This is the sealed hull of a tethered sewer crawler, whose pull is limited by grip. 100 a year. Datum: the middle axle's centre; x across, y to the rear, z up.
- Per side, five 57.5 mm gears, 8 wide, stand 55 apart along y, from x = 25.5 outward. The first, third and fifth sit on axles, in 10 x 19 x 5 bearings at x = 20 to 25. The others turn on 8 mm pins.
- Side covers seat at x = 34, a lid at z = 35.5.
- Two 32 mm gearmotors, 94 long, lie along y with their faces 26 either side of the middle axle, the front one's axis at x = 2.5, the rear one's at x = -2.5. Their mounts stand on a floor at z = -21.5.
- A 58 x 37 x 13 converter under the rear motor needs cooling.
- A circuit board lies above the motors, on a seat at z = 19.5.
- An M20 tether socket and a radio beacon's leads enter the rear, a gas filling port the nose.
- A cradle for large pipes is bolted under the belly, at z = -36.5, with four M5 screws: at x = ±18, y = -125 and at x = ±24, y = 131.
- It holds 1 bar either way, in sewage.

Grip limits the pull, so weight is useful here. I mill the hull from one brass billet and nickel-plate it against sewage. A single piece also has no seams to leak, and holds all the gear centres.

It is 68 mm wide and takes six set-ups, one for each face. From each side comes a pocket with a 29.5 mm radius round every gear, about 0.8 clear of the teeth. From above comes a 38 mm wide motor bay. A 6 mm wall stays between bay and gears, just enough for the 5 mm bearings and a lip behind them.

The bay's floor stays high where the motor mounts stand and at its front end. Elsewhere it drops to z = -32.5, leaving 4 mm of brass. That makes room for the converter, which is screwed to this floor and gives its heat to the hull. Higher up, the bay widens to 45 mm, and the ledges so formed carry the board. The nose port and the beacon's lead hole at the tail have O-ring grooves in their faces.

The model, in CadQuery:

```python
"""Body."""

import math
import cadquery as cq

PITCH = {1.6: 0.35, 2: 0.4, 2.5: 0.45, 3: 0.5, 4: 0.7, 5: 0.8, 6: 1}  # ISO 261, coarse
PRESS = 0.02
SEAT = 0.01
LEAD_IN = 0.4
GASKET = 0.5
END_FLOAT = 0.2  # room beyond the end of the nose cap's spigot
CORD = 1.5
GROOVE_W = 2
GROOVE_DEEP = 1.2
B6800 = (10, 19, 5, 12.9)
MODULE, AXLE_GEAR_Z = 1.25, 44  # in the crawler
IDLER_PIN_D = 8
BODY_BOLTS = [(s * x, y) for s in (-1, 1) for x, y in ((18, -125), (24, 131))]
AXLE_PITCH = 2 * MODULE * AXLE_GEAR_Z
BODY_HALF, NOSE_Y, TAIL_Y, BELLY, DECK = 34, -146, 166, -36.5, 35.5
NOSE_BACK_Y, NOSE_CHAMFER, NOSE_EDGE, CHIN = -108.5, 5, 1.5, 8
BAY_HALF, BAY_Y, BAY_FLOOR, BAY_R = 19, (-133, 156), -21.5, 8  # motor bay
LOFT_HALF, LOFT_Y, LEDGE = 22.5, (-102, 150), 19.5  # room for the board and wires above the motors
SUMP_FLOOR, SUMPS_Y = -32.5, ((-119, -28.5), (-15.5, 15.5), (28.5, BAY_Y[1]))  # the bay is this deep but for the motor mounts' pads and its front end
GEAR_CASE_X = 25
GEAR_CASE_R = 29.5
SIDE_SCREWS = [(s * y, t * z) for y, z in ((27.5, 23), (82.5, 23), (136, 24)) for s in (-1, 1) for t in (-1, 1)]
CAP_Z = 10
CAP_SCREW = 15
NOSE_BORE = 26
CAP_RING, CAP_SPIGOT = 30, 6
BEACON_Z = 26
BEACON_RING = 11
BEACON_SCREW_X = 19
SOCKET_THREAD = 20
MOTOR_FACE = 26
MOUNT_T = 8
MOUNT_SCREW_X = 12
MOUNT_SINK = 5.4
CONVERTER_HOLES = (26.2, 47.2)
CONVERTER_Y = 113
EARTH_SCREW = (127, 13)
FLOOR_SCREWS = [(s * MOUNT_SCREW_X, t * (MOTOR_FACE - MOUNT_T / 2)) for t in (-1, 1) for s in (1, -1)]
CONVERTER_SCREWS = [(s * CONVERTER_HOLES[0] / 2, CONVERTER_Y + t * CONVERTER_HOLES[1] / 2) for t in (-1, 1) for s in (1, -1)]
MAIN_BOARD_SCREWS = [(-MOUNT_SCREW_X, MOUNT_T / 2 - MOTOR_FACE), (MOUNT_SCREW_X, MOUNT_T / 2 - MOTOR_FACE), (-17, -85)]
LID_T = 5
TONGUE_HALF = 25
TONGUE_Y = -141
LID_SCREWS = [(s * x, y) for x, y in ((8, -137), (28, -79), (28, -27.5), (28, 18), (28, 82.5), (28, 152)) for s in (-1, 1)]


def seat(places, d, depth, lead=LEAD_IN):
    return places.cskHole(d, d + 2 * lead, 90, depth)


def tapped(places, m, depth):
    return places.cboreHole(m - PITCH[m], m, depth, depth + 2 * PITCH[m])


def face_groove(face, middle):
    return face.circle((middle + GROOVE_W) / 2).circle((middle - GROOVE_W) / 2).cutBlind(-GROOVE_DEEP)


def gear_room(plane, blend):
    """One pocket round a train of gears, the cusps between their circles blended."""
    x, r = AXLE_PITCH / 4, GEAR_CASE_R
    z = math.sqrt(r**2 - x**2)
    room = cq.Workplane(plane).moveTo(-3 * x, z)
    for k in (-1, 0, 1):
        room = room.threePointArc((2 * k * x, r), ((2 * k + 1) * x, z))
    room = room.threePointArc((4 * x + r, 0), (3 * x, -z))
    for k in (1, 0, -1):
        room = room.threePointArc((2 * k * x, -r), ((2 * k - 1) * x, -z))
    room = room.threePointArc((-4 * x - r, 0), (-3 * x, z)).close()
    return room.extrude(BODY_HALF).edges("|X").fillet(blend)


def rounded_box(half, span, radius, floor, height):
    return (
        cq.Workplane("XY", origin=(0, (span[0] + span[1]) / 2, floor))
        .rect(2 * half, span[1] - span[0])
        .extrude(height)
        .edges("|Z")
        .fillet(radius)
    )


top = DECK + GASKET + LID_T
side = [(NOSE_Y + CHIN, BELLY), (TAIL_Y - CHIN, BELLY), (TAIL_Y, BELLY + CHIN), (TAIL_Y, DECK), (NOSE_BACK_Y, DECK), (NOSE_BACK_Y, top), (NOSE_Y, top), (NOSE_Y, BELLY + CHIN)]
body = cq.Workplane("YZ").polyline(side).close().extrude(BODY_HALF, both=True)
body = body.edges("|Y and >Z").chamfer(NOSE_CHAMFER)
body = body.faces("<Y").edges("not <Z").chamfer(NOSE_EDGE)
body = body.cut(rounded_box(TONGUE_HALF + 0.2, (TONGUE_Y - 0.2, 0), BAY_R, DECK, top))

# Motor bay, with a pillar for the board, and the loft above it
pillar = MAIN_BOARD_SCREWS[2][1]
bay = [(BAY_HALF, BAY_Y[0]), (BAY_HALF, BAY_Y[1]), (-BAY_HALF, BAY_Y[1]), (-BAY_HALF, pillar + 14), (-14, pillar + 4), (-14, pillar - 4), (-BAY_HALF, pillar - 14), (-BAY_HALF, BAY_Y[0])]
bay_room = (
    cq.Workplane("XY", origin=(0, 0, BAY_FLOOR))
    .polyline(bay)
    .close()
    .extrude(top - BAY_FLOOR)
    .edges("|Z")
    .fillet(BAY_R)
)
body = body.cut(bay_room)
for span in SUMPS_Y:
    sump = rounded_box(BAY_HALF, span, BAY_R, SUMP_FLOOR, BAY_FLOOR - SUMP_FLOOR)
    body = body.cut(bay_room.translate((0, 0, SUMP_FLOOR - BAY_FLOOR)).intersect(sump))
body = body.cut(rounded_box(LOFT_HALF, LOFT_Y, BAY_R, LEDGE, DECK - LEDGE))

ledge = cq.Workplane("XY", origin=(0, 0, LEDGE))
body = tapped(body.copyWorkplane(ledge).pushPoints([MAIN_BOARD_SCREWS[2]]), 3, 6.5)
deck = cq.Workplane("XY", origin=(0, 0, DECK))
body = tapped(body.copyWorkplane(deck).pushPoints(LID_SCREWS), 3, 7.5)

for s in (1, -1):  # gear cases
    plane = cq.Plane(origin=(s * GEAR_CASE_X, 0, 0), xDir=(0, s, 0), normal=(s, 0, 0))
    floor = cq.Workplane(plane)
    body = body.cut(gear_room(plane, 2))
    body = seat(body.copyWorkplane(floor).rarray(AXLE_PITCH, 1, 3, 1), B6800[1] + SEAT, B6800[2])
    body = body.copyWorkplane(floor).rarray(AXLE_PITCH, 1, 3, 1).hole(16, GEAR_CASE_X - BAY_HALF)
    body = seat(body.copyWorkplane(floor).rarray(AXLE_PITCH, 1, 2, 1), IDLER_PIN_D - PRESS, GEAR_CASE_X - BAY_HALF)
    wall = cq.Workplane(cq.Plane(origin=(s * BODY_HALF, 0, 0), xDir=(0, s, 0), normal=(s, 0, 0)))
    body = tapped(body.copyWorkplane(wall).pushPoints(SIDE_SCREWS), 3, 6)

sump_floor = cq.Workplane("XY", origin=(0, 0, SUMP_FLOOR))
body = body.copyWorkplane(sump_floor).pushPoints(CONVERTER_SCREWS).hole(3.2, SUMP_FLOOR - BELLY)
belly = cq.Workplane(cq.Plane(origin=(0, 0, BELLY), xDir=(-1, 0, 0), normal=(0, 0, -1)))
body = tapped(body.copyWorkplane(belly).pushPoints(BODY_BOLTS), 5, 10.5)
body = body.copyWorkplane(belly).pushPoints(FLOOR_SCREWS).cboreHole(4.2, 8, MOUNT_SINK, BAY_FLOOR - BELLY)
earth = cq.Workplane("YZ", origin=(GEAR_CASE_X, 0, 0))
body = body.copyWorkplane(earth).pushPoints([EARTH_SCREW]).hole(4, GEAR_CASE_X - BAY_HALF)  # M4

nose = cq.Workplane("XZ", origin=(0, NOSE_Y, CAP_Z))
body = seat(body.copyWorkplane(nose).pushPoints([(0, 0)]), NOSE_BORE, CAP_SPIGOT + END_FLOAT)
body = body.copyWorkplane(nose).pushPoints([(0, 0)]).hole(20, BAY_Y[0] - NOSE_Y + 1)  # the way in for the gas
body = tapped(body.copyWorkplane(nose).rarray(2 * CAP_SCREW, 2 * CAP_SCREW, 2, 2), 3, 7)
body = face_groove(body.copyWorkplane(nose), CAP_RING + CORD)

tail = cq.Workplane(cq.Plane(origin=(0, TAIL_Y, BEACON_Z), xDir=(-1, 0, 0), normal=(0, 1, 0)))
body = body.copyWorkplane(tail).pushPoints([(0, -BEACON_Z)]).hole(SOCKET_THREAD, TAIL_Y - BAY_Y[1])
# the beacon's leads and screws
body = body.copyWorkplane(tail).pushPoints([(0, 0)]).hole(6, TAIL_Y - BAY_Y[1])
body = tapped(body.copyWorkplane(tail).rarray(2 * BEACON_SCREW_X, 1, 2, 1), 4, 7.5)
body = face_groove(body.copyWorkplane(tail), BEACON_RING + CORD)

result = body
```
